This plate is the back of a small vibrating ant and holds all its limbs. From its middle, x forward and y left, it receives eight upright pegs, each 3.34 mm long, 2.9 to 3.1 mm thick and 2.9 mm high. They stand at (±12.8, ±8.2), pointing 30° forward or back from straight out, at (0, ±6) straight out, and at (15.5, 0) and (-14, 0) along x. A motor tab of the same thickness, 9.44 mm long across the body, passes through at (8.2, 1.2). Four M3 screws at (±18, ±10.25) pull a 43.5 x 28 mm circuit board up against the limbs' roots with 33 N each. Two 0.7 mm leads must be caught at the rear edge, about 3.5 mm left of the middle. Pupils push everything together by hand, without glue. 3,000 a year, bright colour, no money for moulds.

Every feature goes straight through, so the plate is one laser-cut piece of 3 mm red acrylic. That needs no mould or paint, and the 2.9 mm pegs end just below its top.

The sockets are 3.3 mm along each limb, 0.04 mm less than the peg, for a light push fit. Across it they are 3.1 mm, so the thickest peg still enters and a thin one has 0.2 mm of play. The tab's slot follows the same rule at 9.4 x 3.1 mm.

The outline matches the board at 43.5 x 28 mm, which leaves 2.15 mm outside the 3.2 mm screw holes. The thinnest web, about 1.7 mm, lies between a screw hole and a corner socket.

The leads enter a 1 mm notch one after the other. It runs 2.8 mm in from the rear edge, then turns toward the middle, so a straight pull to the rear can't free them.

The model, in build123d:

```python
"""Body plate."""

from build123d import *

SHEET = 3  # red acrylic
SHEET_SPREAD = 0.1  # each sheet is gauged, and is cut only if it lies within this
SOCKET_L, SOCKET_W = 3.3, SHEET + SHEET_SPREAD  # along the limb, and across it for the thickest sheet
BODY_L, BODY_W = 43.5, 28  # plate and board alike
SCREW_X, SCREW_Y = 18, 10.25
SCREW_HOLE = 3.2  # close clearance for M3
SCREWS = [(sx * SCREW_X, sy * SCREW_Y) for sx in (1, -1) for sy in (-1, 1)]
CORNER_X, CORNER_Y = 12.8, 8.2  # sockets of the front and rear legs
MIDDLE_Y = 6  # sockets of the middle legs
SWEEP = 30  # front legs forward, rear legs back
HEAD_X, ABDOMEN_X = 15.5, -14
NOTCH_W, NOTCH_DEPTH = 1, 2.8  # L-shaped hook for the leads
NOTCH_Y, NOTCH_END_Y = 5, 2.7
LEG_SOCKETS = [(x, side * y, side * a) for x, y, a in ((CORNER_X, CORNER_Y, 90 - SWEEP), (0, MIDDLE_Y, 90)) for side in (-1, 1)]
REAR_SOCKETS = [(-CORNER_X, side * CORNER_Y, side * (90 + SWEEP)) for side in (-1, 1)]
HEAD_SOCKET, ABDOMEN_SOCKET = (HEAD_X, 0, 0), (ABDOMEN_X, 0, 180)
TAB_X, TAB_Y = 8.2, 1.2  # the slot lies a little to the ant's left
TAB_SLOT_L = 9.4

with BuildPart() as plate:
    with BuildSketch():
        Rectangle(BODY_L, BODY_W)
        with Locations(*SCREWS):
            Circle(SCREW_HOLE / 2, mode=Mode.SUBTRACT)
        for x, y, heading in (*LEG_SOCKETS, *REAR_SOCKETS, HEAD_SOCKET, ABDOMEN_SOCKET):
            with Locations((x, y)):
                Rectangle(SOCKET_L, SOCKET_W, rotation=heading, mode=Mode.SUBTRACT)
        with Locations((TAB_X, TAB_Y)):
            Rectangle(SOCKET_W, TAB_SLOT_L, mode=Mode.SUBTRACT)
        with Locations((NOTCH_DEPTH - BODY_L / 2, NOTCH_Y + NOTCH_W / 2)):  # hook for the leads: in, then toward the middle
            Rectangle(NOTCH_DEPTH, NOTCH_W, align=Align.MAX, mode=Mode.SUBTRACT)
            Rectangle(NOTCH_W, NOTCH_Y + NOTCH_W / 2 - NOTCH_END_Y, align=Align.MAX, mode=Mode.SUBTRACT)
    extrude(amount=-SHEET)

result = plate.part
```
